A rod on the gripper's centre line lifts the hub that closes the fingers. It slides 11 mm and doesn't turn. Heights are from the hub's mid-plane, upward.

- Hub: 13 mm thick, centred on the datum, clamped by M5 nuts 2.5 mm thick above and below. A 2 mm spring pin crosses the rod at 0.
- Anti-turn dog: a second 2 mm spring pin at 38.6, square to the first.
- Guide bush, 5 mm bore: over the stroke it rubs between 19.1 and 35.1.
- Drive nut, M5 × 0.8: its mouth stands at 53.6 with the gripper open and 42.6 when shut. Its thread is 20.5 mm deep.

Worst load is 50 N along the axis and 32 N mm of twist. The hub and the dog must need no adjustment. It works above wet fruit, indoors. Make 20 a year.

Two threads, two cross holes and a smooth middle make this a turned part. It is made of stainless steel 1.4305, left bright, a grade that turns and drills freely. Blackened free-cutting steel would miss the need to work above wet fruit: blackening holds off rust only while it is oiled, and rust or oil can drop on the fruit.

The overall length is 72 mm, from 10.2 mm below the datum to 61.8 mm above it. That keeps 8.2 mm of thread in the drive nut when open. When shut it stops 1.3 mm short of the end of the nut's thread.

The lower thread is 29 mm long and ends at 18.8 mm. The upper one is 21 mm long and starts at 40.8 mm. Between them the shank is plain, 4.97 mm across, so the bush never rubs on a thread.

The weakest section is the thread's core at the hub's cross hole: about 5 mm² is left, so 50 N gives 10 MPa. The size follows from the M5 nuts and not from strength. Each end is faced and centred, then turned against the tailstock. One jig drills both cross holes, which fixes the distance and the right angle between hub and dog.

The model, in build123d:

```python
"""Rod, of stainless steel 1.4305, left bright. Stands on its lower end. M5 at both ends, with a plain shank between."""

import math
from build123d import *

FRAME_H = 63.5
PIVOT_R = 47.5
PIVOT_UP = 7.5  # above the end of the leg
ROCKER_ARM = 23
ROCKER_H = 12
ROCKER_TILT = 15  # inner end up, closed on the fruit
LINK_L = 20
HUB_T = 6
HUB_SLIT = 1
LINK_PIN_R = 17.5
ROD_D = 5
ROD_L, ROD_LOWER, ROD_UPPER = 72, 29, 21  # overall, and its threads for the hub and the drive nut
ROD_SHANK, ROD_END = 4.97, 0.5  # it runs in the bush between the threads; chamfer of the ends
ROD_OUT = 1.2  # below the lower nut
CROSS_PIN_D = 2
OPEN = -9
FINGER_L = 110
FINGER_BASE = 45
FINGER_TAPER = 10  # each beam to the centre line
BAR_T = 4
BAR_AT = 6.3  # tips of the horns to the middle of the base bar
FINGER_FLEX = 11  # the fruit pushes each finger back by this angle
SEAT_T = 5.5  # the base bar under the clamp
SEAT_SQUEEZE = 0.3
SEAT_OFF = 3
CLAMP_X = -ROCKER_ARM / 2
BUSH_TOP = -5.5
DOG_T = 7
NUTS = {2: (4, 1.6), 3: (5.5, 2.4), 4: (7, 3.2), 5: (8, 2.5)}
THIN_NUT_H = NUTS[ROD_D][1]
FINGER_LEAN = math.radians(ROCKER_TILT - FINGER_FLEX)
CLAMP_Z = -ROCKER_H / 2 - SEAT_T
SEAT_DOWN = BAR_AT + (BAR_T - SEAT_T - SEAT_SQUEEZE) / 2  # tips of the horns to the middle of the seat
HORNS = (Vector(CLAMP_X, CLAMP_Z + SEAT_T / 2).rotate(Axis.Z, -ROCKER_TILT)
         + Vector(SEAT_OFF, SEAT_DOWN).rotate(Axis.Z, FINGER_FLEX - ROCKER_TILT))  # outward and upward from the main pivot
TIP_HALF = FINGER_BASE / 2 - FINGER_L * math.tan(math.radians(FINGER_TAPER))
PIVOT_Z = (FINGER_L - TIP_HALF) * math.cos(FINGER_LEAN) + TIP_HALF - HORNS.Y  # the tips reach z = 0
TOP_Z = PIVOT_Z - PIVOT_UP + FRAME_H
PIN_R = PIVOT_R - ROCKER_ARM * math.cos(math.radians(ROCKER_TILT))
PIN_Z = PIVOT_Z + ROCKER_ARM * math.sin(math.radians(ROCKER_TILT))
LINK_LEAN = math.degrees(math.asin((PIN_R - LINK_PIN_R) / LINK_L))
HUB_Z = PIN_Z + LINK_L * math.cos(math.radians(LINK_LEAN))
HUB_HALF = HUB_T + HUB_SLIT / 2
HUB_PIN_AT = ROD_OUT + THIN_NUT_H + HUB_HALF  # above the rod's lower end
ROD_Z = HUB_Z - HUB_PIN_AT
DOG_Z = TOP_Z + BUSH_TOP - OPEN
DOG_PIN_AT = DOG_Z + DOG_T / 2 - ROD_Z
UP = (Align.CENTER, Align.CENTER, Align.MIN)
DOWN = (Align.CENTER, Align.CENTER, Align.MAX)


def round_edges(part, radius, z):
    """The circular edges of that radius at that height."""
    return [e for e in part.edges().filter_by(GeomType.CIRCLE) if abs(e.radius - radius) < 1e-3 and abs(e.arc_center.Z - z) < 1e-3 and abs(e.normal().Z) > 0.99]


with BuildPart() as rod:
    Cylinder(ROD_SHANK / 2, ROD_L, align=UP)
    Cylinder(ROD_D / 2, ROD_LOWER, align=UP)
    with Locations((0, 0, ROD_L)):
        Cylinder(ROD_D / 2, ROD_UPPER, align=DOWN)
    chamfer(round_edges(rod, ROD_D / 2, 0) + round_edges(rod, ROD_D / 2, ROD_L), ROD_END)
    with Locations(Location((0, 0, HUB_PIN_AT), (90, 0, 0)), Location((0, 0, DOG_PIN_AT), (0, 90, 0))):
        Cylinder(CROSS_PIN_D / 2, 2 * ROD_D, mode=Mode.SUBTRACT)

result = rod.part
```
